- The fixed member of a robot's gripper: it carries a servo behind and two geared cranks with guide links in front.
- Datum: midway between the crank axes; x runs through both, and the fingers point to -y.
- Crank axes: x = -15 (the servo's output) and x = 15 (an M3 pivot).
- Guide links: M3 pivots at (±5, -21).
- Servo: four M3 standoffs at x = -49.85 and -0.35, y = ±5. Its 13 mm collar and 9 mm disc hub reach into this member's plane.
- Wrist: two small angles clamp it with M3 screws at (±5, 19.5), under a bracket at y = 25.5.
- When open, a finger's rounded end (4 mm radius, in the same plane) comes to (-41, -15).
- Load: 1.5 N m across the plane at the wrist screws when the elbow stalls, and 2.0 N m from the gripper's servo.
- 600 a year.

All pivots share one plane, so a flat plate is enough, and one laser cut sets their spacing. It is 2.5 mm 6061-T6: nothing is bent, so the stronger alloy costs nothing in forming.

The wrist sets the thickness. The plate is at least 20 mm wide there, less two 3.2 mm holes, so 13.6 mm remains: 1500 / (13.6 x 2.5² / 6) = 106 MPa, well under the alloy's yield of about 275 MPa. The top edge stops 0.5 mm below the bracket, so that the angles seat and not the plate.

An arm reaches out to x = -53.5 for the servo's far standoffs. It is 18 mm wide, so its lower edge at y = -9 clears the open finger by 2 mm. An 18 mm opening round the output clears collar and hub.

From the wrist the outline widens to the cranks and tapers again to the guide pivots. The arm has a 19 x 8 mm window, and two further holes lie on the centre line.

The part in build123d (millimetres):

```python
"""Claw base."""

from build123d import *

M3_HOLE = 3.2
OFFSET = 10.1  # output from the middle of the case
EAR_X, EAR_Y = 24.75, 5
EARS = [(x - OFFSET, y) for x in (-EAR_X, EAR_X) for y in (-EAR_Y, EAR_Y)]
DISC_D = 20
CLAW_T, CLAW_TOP = 2.5, 25.5
MODULE = 1.5
TEETH = 20
GEAR_X, HUB_R = MODULE * TEETH / 2, 12.5
CRANK_W = 9
GUIDE_X, GUIDE_Y = 5, -21
ARM_W, ARM_END, WINDOW = 18, 53.5, (19, 8)
ANGLE_W = 20
ANGLE_X, ANGLE_DROP = 5, 6

with BuildPart() as base:
    with BuildSketch() as outline:
        half = [(GUIDE_X + CRANK_W / 2, GUIDE_Y - CRANK_W / 2), (GEAR_X + 6, -2), (GEAR_X + 6, 3), (ANGLE_W / 2, CLAW_TOP - 4), (ANGLE_W / 2, CLAW_TOP - 0.5)]
        Polygon(*half, *[(-x, y) for x, y in half[::-1]], align=None)
        with Locations((-GEAR_X, 0)):
            Circle(HUB_R)
            Rectangle(ARM_END - GEAR_X, ARM_W, align=(Align.MAX, Align.CENTER))
        fillet([v for v in outline.vertices() if v.X < 1 - ARM_END or v.X > GEAR_X or v.Y < GUIDE_Y], 3)
        with Locations((-GEAR_X, 0)):
            Circle(DISC_D / 2 - 1, mode=Mode.SUBTRACT)  # clears the servo's collar and the tips of the disc screws
            with Locations(*EARS):
                Circle(M3_HOLE / 2, mode=Mode.SUBTRACT)
            with Locations((-HUB_R - WINDOW[0] / 2, 0)):
                RectangleRounded(*WINDOW, 1, mode=Mode.SUBTRACT)
        with Locations((GEAR_X, 0), (0, 13.5), *[(s * x, y) for s in (-1, 1) for x, y in ((GUIDE_X, GUIDE_Y), (ANGLE_X, CLAW_TOP - ANGLE_DROP))]):
            Circle(M3_HOLE / 2, mode=Mode.SUBTRACT)
        with Locations((0, -12.5)):
            Circle(3.25, mode=Mode.SUBTRACT)
    extrude(amount=CLAW_T)

result = base.part
```
